A spraying drone's 10 litre tank also carries its battery and pump. Datum: level with the battery tray's seat, midway between the four hangers; nose toward -y, depths down, in mm.

- Hangers: M5 screws in 10 mm sleeves, 20 long, at (±151, ±62). Rubber pads, 25 across and 3 thick, sit above and below; the upper ones rest 15 deep.
- Tray: M5 at (±45, -18), (±45, 108). Two 20 x 2 straps pass beneath it at y = 12 and 78.
- Pump below: M5 at x = ±32.5, y = -122 (138 deep) and -70 (152 deep).
- Flow meter and connector on top: M5 at (±151, -98), 15 deep.
- Spare M5 points on top: (±95, -41) and (±86, -70), level with the seat; (±44, -120), 2 deep, and (±78, -148), 10 deep, both tipped 15 degrees forward.
- Filler neck: 87.8 spigot at (0, -190), 10 deep, tipped 15 degrees forward.
- Outlet, 24.8, at (-22, -20) and float switch seal, 20, at (24, -20), both at the lowest point.
- The legs leave 355 between them.
- At most 0.3 litres left at 15 degrees of pitch.
- Load: 16 kg in all, 3 g landings; pesticides.
- 300 a year for three years.

A run of 900 doesn't carry a blow mould, so the tank is rotationally moulded in HDPE, which stands pesticides. The wall is 2.8 mm and the body's outer edges are rounded at 10 mm, as the process needs; the filler boss has 6 mm at its rim, and the edges where the ears are cut out have 4 mm.

The floor falls at 15 degrees from front and rear, and at 23 from the sides, to a flat sump. Pitched by 15 degrees, one slope comes level and the other still drains. I estimate 0.15 litres left, to be tested. The tank is 340 mm wide.

Each hanger has a hollow ear, 15 mm deep. With the 20 mm sleeve that leaves 2.5 mm for each 3 mm pad, a 17% squeeze. At 3 g an ear carries 16 x 9.81 x 3 / 4 = 118 N. An 11 mm slot, open outward, lets the sleeve in.

Screws go into blind bosses for heat-set inserts, so the wall stays closed. Two channels, 4 mm deep, pass the straps under the tray. The three openings are cut after moulding.

CAD program (CadQuery, mm):

```python
"""Tank. z points up, from 132 mm below the battery tray's seat; x and y are the brief's."""

import math
import cadquery as cq


def sin(degrees):
    return math.sin(math.radians(degrees))


def cos(degrees):
    return math.cos(math.radians(degrees))


def tan(degrees):
    return math.tan(math.radians(degrees))


def four(x, y):
    return [(x, y), (-x, y), (-x, -y), (x, -y)]


def flip(point):
    return (-point[0], *point[1:])


TANK_WALL = 2.8
TANK_EDGE = 10
TANK_WAIST = 77
WING_Z = 117
DECK_TOP = 132
DECK_X = 122
SLOPE_Y = -112
SLOPE = 15
TANK_PLAN = [(-50, -228), (50, -228), (120, -206), (170, -152), (170, 104), (140, 134), (-140, 134)]
TANK_TUCK = [85, 82, 76, 60, 45, 30]  # how far the bottom lies inside each side
FUNNEL_YS, FUNNEL_X, FUNNEL, FUNNEL_SIDE, SUMP_Z = (-143, 104), 110, 15, 23, -26  # the floor falls to a sump, and drains at 15 degrees of pitch either way
NECK_Y = -190
NECK_Z = 122
NECK_HOLE = 88
NOSE_R = 54
INSERT, INSERT_DEPTH = (6, 10), 11.5  # M5 inserts are heat-set in blind bosses, so that the wall stays closed
HANGER = (151, 62)
TANK_EAR_T, TANK_EAR_SLOT, TANK_EAR_EDGE, TANK_NOTCH, TANK_NOTCH_CORNER = 15, 11, 4, (18, 18), 5  # notch: inboard of the hanger, to each side
METER_Y = -98
SPARE_INSERTS = [(95, -41), (86, -70), (44, -120), (78, -148)]
TRAY_SCREWS = (45, (-18, 108))
STRAP_YS = (12, 78)
STRAP_CHANNEL = (24, 4)
PUMP_AHEAD = 20
PUMP_FEET = (32.5, (42, 96))
DRAIN_AT = (-22, -20)
DRAIN_HOLE = 25
FLOAT_AT = (24, -20)
FLOAT_HOLE = 20


def facet(a, b, c, inside=(0, 0, 0)):
    """The plane through three points, facing away from inside."""
    a, b, c = map(cq.Vector, (a, b, c))
    normal = (b - a).cross(c - a).normalized()
    return cq.Plane(a, normal=normal * -1 if normal.dot(cq.Vector(inside) - a) > 0 else normal)


def shifted(plane, distance):
    """The plane moved along its normal."""
    return cq.Plane(plane.origin + plane.zDir * distance, normal=plane.zDir)


def mirrored(planes):
    return [*planes, *(cq.Plane(flip(p.origin.toTuple()), normal=flip(p.zDir.toTuple())) for p in planes if abs(p.zDir.x) > 1e-6)]


def faceted(planes, radius, inset=0):
    """All that lies behind the planes, with every edge rounded; inset gives the inner face of a wall."""
    block = cq.Workplane().box(700, 700, 400)
    for plane in planes:
        block = block.cut(cq.Workplane(shifted(plane, -radius)).rect(3000, 3000).extrude(1500))
    shells = block.solids().shell(radius - inset).shells().vals()
    outer = max(shells, key=lambda s: s.Area())
    return cq.Workplane(obj=cq.Solid.makeSolid(outer))


def placed(body, places):
    """A copy of the body at each place."""
    return cq.Workplane().newObject([body.val().moved(place) for place in places])


X_AXIS, Z_AXIS = (1, 0, 0), (0, 0, 1)
NECK = cq.Location((0, NECK_Y, NECK_Z), X_AXIS, SLOPE)
TRAY_HOLES = [(x, y) for y in TRAY_SCREWS[1] for x in (TRAY_SCREWS[0], -TRAY_SCREWS[0])]
FRONT_SLOPE = cq.Location((0, FUNNEL_YS[0], 0), X_AXIS, -FUNNEL)
PUMP_HOLES = [(x, y) for y in PUMP_FEET[1] for x in (PUMP_FEET[0], -PUMP_FEET[0])]
INSERTS = [*(cq.Location((x, METER_Y, WING_Z)) for x in (HANGER[0], -HANGER[0])), *(cq.Location((x, y, DECK_TOP)) for x, y in TRAY_HOLES),
           *(cq.Location((side * x, y, DECK_TOP - max(SLOPE_Y - y, 0) * tan(SLOPE)), X_AXIS, SLOPE * (y < SLOPE_Y)) for x, y in SPARE_INSERTS for side in (1, -1)),
           *(FRONT_SLOPE * cq.Location((x, y - PUMP_AHEAD, 0), X_AXIS, 180) for x, y in PUMP_HOLES)]


def tank_nose(inset):
    """The boss under the filler."""
    section = cq.Workplane("XZ").polyline([(-inset, -58), (22, -58), (NOSE_R, -30), (NOSE_R, 0), (-inset, 0)]).close()
    if inset:
        section = section.offset2D(-inset)  # this brings the inner side onto the axis
    nose = (
        section.revolve(360, (0, 0), (0, 1))
        .edges("%CIRCLE and (not >Z)").fillet(TANK_EDGE - inset)
        .edges("%CIRCLE and >Z").fillet(6 - inset)
    )
    return placed(nose, [NECK])


def insert_pin(grow):
    """The blind hole of an insert; with grow, the boss round it."""
    return (
        cq.Workplane(origin=(0, 0, 1))
        .circle(INSERT[0] / 2 + grow)
        .extrude(-(INSERT_DEPTH + 1 + grow))
        .faces("<Z").edges().fillet(1 + grow)
    )


def ear_notch(grow):
    """The room under an ear and the slot through it, about the hanger's axis and open toward +x."""
    inboard, half = TANK_NOTCH
    width = TANK_EAR_SLOT + 2 * grow
    slot = cq.Workplane(origin=(15, 0, TANK_WAIST)).slot2D(30 + width, width).extrude(DECK_TOP - TANK_WAIST)
    return (
        cq.Workplane(origin=(-inboard - grow, 0, grow - TANK_EAR_T))
        .box(4 * inboard, 2 * (half + grow), WING_Z, centered=(False, True, False))
        .edges().fillet(TANK_NOTCH_CORNER + grow)
        .union(slot)
    )


def tank_skin(inset):
    """The tank as a solid; with inset, the room inside it."""
    middle, sides, tucks = (0, 0, 60), [], []
    for a, b, tuck in zip(TANK_PLAN, TANK_PLAN[1:], TANK_TUCK):
        a, b = cq.Vector(*a, TANK_WAIST), cq.Vector(*b, TANK_WAIST)
        inward = cq.Vector(0, 0, 1).cross(b - a).normalized()
        sides.append(facet(a, b, a + inward * tan(3) + cq.Vector(0, 0, 1), middle))
        tucks.append(facet(a, b, a + inward * tuck - cq.Vector(0, 0, TANK_WAIST), middle))
    slope = (0, -sin(SLOPE), cos(SLOPE))
    floor = [*(cq.Plane((0, y, 0), normal=(0, math.copysign(sin(FUNNEL), y), -cos(FUNNEL))) for y in FUNNEL_YS),
             cq.Plane((FUNNEL_X, 0, 0), normal=(sin(FUNNEL_SIDE), 0, -cos(FUNNEL_SIDE))),
             cq.Plane((0, 0, SUMP_Z), normal=(0, 0, -1))]
    belly = [*sides, *tucks, *floor, cq.Plane((0, 0, WING_Z)), cq.Plane((0, SLOPE_Y, WING_Z), normal=slope)]
    deck = [*(shifted(side, -4) for side in sides), cq.Plane((DECK_X, 0, DECK_TOP), normal=(sin(50), 0, cos(50))), cq.Plane((0, 0, TANK_WAIST - 4), normal=(0, 0, -1)),
            *(shifted(tuck, -4) for tuck in tucks), cq.Plane((0, 0, DECK_TOP)), cq.Plane((0, SLOPE_Y, DECK_TOP), normal=slope)]
    channel = [cq.Plane((0, 0, -STRAP_CHANNEL[1]), normal=(0, 0, -1)), cq.Plane((0, 0, 20)),
               *(cq.Plane((0, side * STRAP_CHANNEL[0] / 2, -STRAP_CHANNEL[1]), normal=(0, side * sin(35), -cos(35))) for side in (1, -1))]
    skin = (
        faceted(mirrored(belly), TANK_EDGE, inset)
        .union(faceted(mirrored(deck), TANK_EDGE, inset))
        .union(tank_nose(inset))
        .cut(placed(faceted(channel, TANK_NOTCH_CORNER, -inset), [cq.Location((0, y, DECK_TOP)) for y in STRAP_YS]))
    )
    notches = placed(ear_notch(inset), [cq.Location((x, y, 0), Z_AXIS, 180 * (x < 0)) for x, y in four(*HANGER)])
    surface = skin.shells().val()

    def on_mouth(edge):
        """Whether the edge lies where a notch breaks through the skin."""
        point = cq.Vertex.makeVertex(*edge.positionAt(0.5).toTuple())
        return any(point.distance(notch) < 1e-3 for notch in notches.vals()) and point.distance(surface) < 1e-3

    return (
        skin.cut(notches)
        .edges().filter(on_mouth).fillet(TANK_EAR_EDGE - inset)
        .cut(placed(insert_pin(inset), INSERTS))
    )


tank = tank_skin(0).cut(tank_skin(TANK_WALL))

# the melt rounds off under the boss's foot
foot = (DECK_TOP - NECK_Z) * cos(SLOPE) - (SLOPE_Y - NECK_Y) * sin(SLOPE) - TANK_WALL
cone = cq.Solid.makeCone(NOSE_R - TANK_WALL + 0.9, NOSE_R - TANK_WALL - 2.1, 3)
tank = tank.cut(cq.Workplane(obj=cone.moved(NECK * cq.Location((0, 1, foot - 0.2)))))

tank = tank.cut(placed(cq.Workplane().cylinder(8, NECK_HOLE / 2), [NECK]))
for place, d in ((DRAIN_AT, DRAIN_HOLE), (FLOAT_AT, FLOAT_HOLE)):
    tank = tank.cut(cq.Workplane(origin=(*place, SUMP_Z)).cylinder(8, d / 2))

result = tank
```
